Between a motor's rotor and its small sun gear we need a carrier that also keeps the rotor's bearing in and gives a grease seal something to run on, 240 a year, turning at 2,300 rpm with 4.5 N m. Take the rotor's end face as datum, outward positive: the rotor has a 28 mm bore, in which the bearing's outer ring ends at −2.5 mm, and three M3 threads on a 42 mm circle; a circlip 18.6 mm across on the fixed axle reaches to −1.5 mm. The seal, for a 26 mm shaft, occupies 3.8 to 7.8 mm in a wall that starts at 3.8 mm and turns the other way at 240 rpm, and the gear's ground shank, 17.54 mm in diameter and 8.5 mm long, is pressed in from the far side until its teeth meet the carrier at 9 mm.

Three jobs stack up along one axis. A spigot of 27.96 mm centres the hub in the rotor and ends 0.1 mm short of the bearing ring, so it shuts the bearing in without loading it. Its 24 mm bore clears the circlip.

Next comes a flange of 54 mm diameter and 3 mm thickness. The seal's wall begins only 0.8 mm beyond it, so the M3 screws must be countersunk flush.

The 26 mm boss carries the seal. With both speeds added, a lip there runs at 3.5 m/s, which calls for a steel track of at least 45 HRC, plunge ground so that no spiral pumps grease out. That rules out aluminium, and I turn the hub from 42CrMo4. As bought it has only about 30 HRC and the lip would wear a groove in it, so the track is induction hardened before it is ground. A slim chamfer at the boss's tip spreads the lip as it goes on.

The gear's bore is 17.5 mm, which leaves 4.25 mm of wall to hold the press fit.

CAD program (CadQuery, mm):

```python
"""Sun hub. z points outward along the axle; the rotor's end face, the brief's datum, lies at z = 98."""

import cadquery as cq

CLEAR = {3: 3.4, 4: 4.5, 5: 5.5, 6: 6.6, 8: 9}
SINK = {3: 6.72}  # ISO 10642
SLIP = 0.04
ROTOR_BEARING = (15, 28, 7)  # 6902
SHAFT_SEAL = (26, 34, 4)  # radial lip seal
ROTOR_WALL = (93, 98)
ROTOR_BEARING_AT, ROTOR_END = 74.5, ROTOR_WALL[1]
ROTOR_SPACER_L = 7
ROTOR_SHOULDER_D = 24  # bore of the spigot, which clears the circlip
SUN_SCREW_R, SUN_FLANGE_D, SUN_FLANGE_T = 21, 54, 3
SUN_BOSS_D = SHAFT_SEAL[0]
SUN_SHANK_D = 17.5
SUN_FACE = (107, 117)


def contour(z, steps, edge, bore=False):
    """Points (r, z) of a turned face that starts at z; steps are (diameter, end). Its exposed corners are chamfered."""
    way, points = -1 if bore else 1, []
    for k, (d, end) in enumerate(steps):
        ends = []
        for other in (k - 1, k + 1):
            rise = way * (d - steps[other][0]) / 2 if 0 <= other < len(steps) else 9
            ends.append(min(edge, 0.4 * (end - z), rise if rise < 0.35 else 0.5 * rise) if rise > 0 and d else 0)
        a, b = ends
        lead_a, lead_b = [edge if 0 < size < 0.1 else size for size in ends]
        points += [(d / 2 - way * a, z), (d / 2, z + lead_a), (d / 2, end - lead_b), (d / 2 - way * b, end)]
        z = end
    return list(dict.fromkeys((round(r, 4), round(z, 4)) for r, z in points))


ROTOR_SPACER_AT = ROTOR_BEARING_AT + ROTOR_BEARING[2]
ROTOR_CLIP_AT = ROTOR_SPACER_AT + ROTOR_SPACER_L + ROTOR_BEARING[2]
SUN_HUB_OUTSIDE = [*contour(ROTOR_CLIP_AT + 0.1, [(ROTOR_BEARING[1] - SLIP, ROTOR_END), (SUN_FLANGE_D, ROTOR_END + SUN_FLANGE_T), (SUN_BOSS_D, SUN_FACE[0])], 0.3)[:-2],
                   (SUN_BOSS_D / 2, SUN_FACE[0] - 1), (SUN_BOSS_D / 2 - 0.5, SUN_FACE[0])]
SUN_HUB_BORE = contour(ROTOR_CLIP_AT + 0.1, [(ROTOR_SHOULDER_D, ROTOR_END), (SUN_SHANK_D, SUN_FACE[0])], 0.3, bore=True)

hub = (
    cq.Workplane("XZ")
    .polyline([*SUN_HUB_OUTSIDE, *reversed(SUN_HUB_BORE)])
    .close()
    .revolve(360, (0, 0), (0, 1))
)
hub = (
    hub.copyWorkplane(cq.Workplane("XY", origin=(0, 0, ROTOR_END + SUN_FLANGE_T)))
    .polarArray(SUN_SCREW_R, 30, 360, 3)
    .cskHole(CLEAR[3], SINK[3], 90)
)

result = hub
```
